- Sits at the heart of a small bevel differential and supports the inner ends of its planet pins.
- Datum: the centre, where two pin axes cross at right angles in one plane.
- One 3 mm hardened pin, 24 mm long, runs right through. Two more, 10 mm long, come in from either side on the other axis, through the housing's 2.25 mm wall, and end 2 mm from the centre.
- The planets' inner faces are 5.2 mm from the centre, with tooth tips at 4.9 mm.
- The side gears' inner faces are 3.2 mm above and below the pins' plane.
- At peak torque each pin end presses sideways with about 200 N, in the pins' plane.
- It turns with the pins, in grease.
- Quantity: 2 a year.

The short pins are the problem. Held only in the thin wall of the housing, they would stand out as cantilevers and tip under their planets. This piece gives them a second support.

A plain disc does it: 9.4 mm across and 4.2 mm thick, turned from 42CrMo4 bar and parted off. Its 4.7 mm radius stays inside the planets' tooth tips, and its 2.1 mm half thickness leaves 1.1 mm to each side gear's inner face.

Two cross holes are reamed to 3.02 mm, so that the pins slide in at assembly. Each short pin has 2.7 mm of its length in the disc: 200 / (2.7 x 3) = 25 MPa, which is light for this steel. Only 0.59 mm of metal remains above and below the holes. These webs alone tie the disc's four quarters together, and the short pins push its halves apart with about 200 N: 200 / (2 x 0.59 x 9.4) = 18 MPa of tension, with about as much shear from the long pin's hold. That is acceptable, as it is light for this steel too. The steel is blackened.

The part in FreeCAD (millimetres):

```python
"""Spider."""

import FreeCAD as App
import Part
from FreeCAD import Vector

SPIDER_D = 9.4
SPIDER_T = 4.2
X = Vector(1, 0, 0)
Y = Vector(0, 1, 0)


def hole_through(shape, at, way, d, length=100):
    return shape.cut(Part.makeCylinder(d / 2, length, at - way * (length / 2), way))


spider = Part.makeCylinder(SPIDER_D / 2, SPIDER_T, Vector(0, 0, -SPIDER_T / 2))
for way in (X, Y):
    spider = hole_through(spider, Vector(0, 0, 0), way, 3.02)

result = spider
Part.show(result)
```
